Nine status lamps sit on a router's circuit board, and their light has to reach the top of the case. Take the board's top face as zero height and the middle lamp as zero along the row. The lamps are 10 mm apart in a straight line; leave at least 1 mm above the board for them. The cover's outer face is at 22.8 mm, with a 3.0 mm hole over each lamp, and the light should end flush with it. Two round studs, 2 mm thick, hang from the cover at 25 mm either side of the middle lamp. Their shoulders, 3.4 mm across, are at 18.6 mm and their ends at 14.1 mm; the ends can be reshaped. There is no load beyond handling, and the room is at 0 to 40 °C. Quantity: 200,000 a year.

One comb replaces nine loose pipes and goes on in a single move. It is moulded in clear polycarbonate, in a polished tool so that the pipes' walls reflect well.

A bar 90 x 6 x 1.6 mm joins the pipes and seats against the studs' shoulders. The pipes are 2.6 mm across at the bar and taper by 1° a side both ways, so each half draws from its side of the mould. They end 1.3 mm over the board and flush with the cover, where they are 2.4 mm across in the 3.0 mm holes.

The stud holes lie midway between pipes. They are slots, 2.6 mm along the row and 2.2 mm across it, so that a difference in length between bar and cover doesn't strain the studs. The stud ends are then melted into heads under the bar.

The model, in FreeCAD:

```python
"""Light guide, upright as fitted.

The origin is on the middle pipe's axis at the bar's underside, 17 mm above the board's top face.
HEIGHT, BAR_Z and PIPE_Z count from 14 mm below that face.
"""

from math import radians, tan
import FreeCAD as App
import Part
from FreeCAD import Vector

HEIGHT = 36.8
DRAFT = 1
PLAY, SLACK = 0.2, 0.3  # round a stud: across the row in all, and along the row at each end
LAMPS, LAMP_PITCH, LAMP_Y, PIPE_D, PIPE_Z = 9, 10, 124, 2.6, 15.3
BAR_Z, BAR_T, BAR_W = 31, 1.6, 6
STAKES = [(-25, LAMP_Y), (25, LAMP_Y)]
STUD_D = 2

lean = tan(radians(DRAFT))
up, down = HEIGHT - BAR_Z, BAR_Z - PIPE_Z

length = LAMPS * LAMP_PITCH
bar = Part.makeBox(length, BAR_W, BAR_T, Vector(-length / 2, -BAR_W / 2, 0))
upright = [e for e in bar.Edges if abs(e.BoundBox.ZLength - BAR_T) < 0.01]
bar = bar.makeFillet(1, upright)

r = (STUD_D + PLAY) / 2
h = (STUD_D + 2 * SLACK) / 2 - r
slot = Part.Face(
    Part.Wire(
        [
            Part.LineSegment(Vector(-h, -r, 0), Vector(h, -r, 0)).toShape(),
            Part.Arc(Vector(h, -r, 0), Vector(h + r, 0, 0), Vector(h, r, 0)).toShape(),
            Part.LineSegment(Vector(h, r, 0), Vector(-h, r, 0)).toShape(),
            Part.Arc(Vector(-h, r, 0), Vector(-h - r, 0, 0), Vector(-h, -r, 0)).toShape(),
        ]
    )
).extrude(Vector(0, 0, BAR_T + 2))
for x, y in STAKES:
    bar = bar.cut(slot.translated(Vector(x, 0, -1)))

pipe = Part.makeCone(PIPE_D / 2 - down * lean, PIPE_D / 2, down, Vector(0, 0, -down)).fuse(
    Part.makeCone(PIPE_D / 2, PIPE_D / 2 - up * lean, up)
)
pipes = [
    pipe.translated(Vector((i - (LAMPS - 1) / 2) * LAMP_PITCH, 0, 0)) for i in range(LAMPS)
]

result = bar.multiFuse(pipes).removeSplitter()
Part.show(result)
```
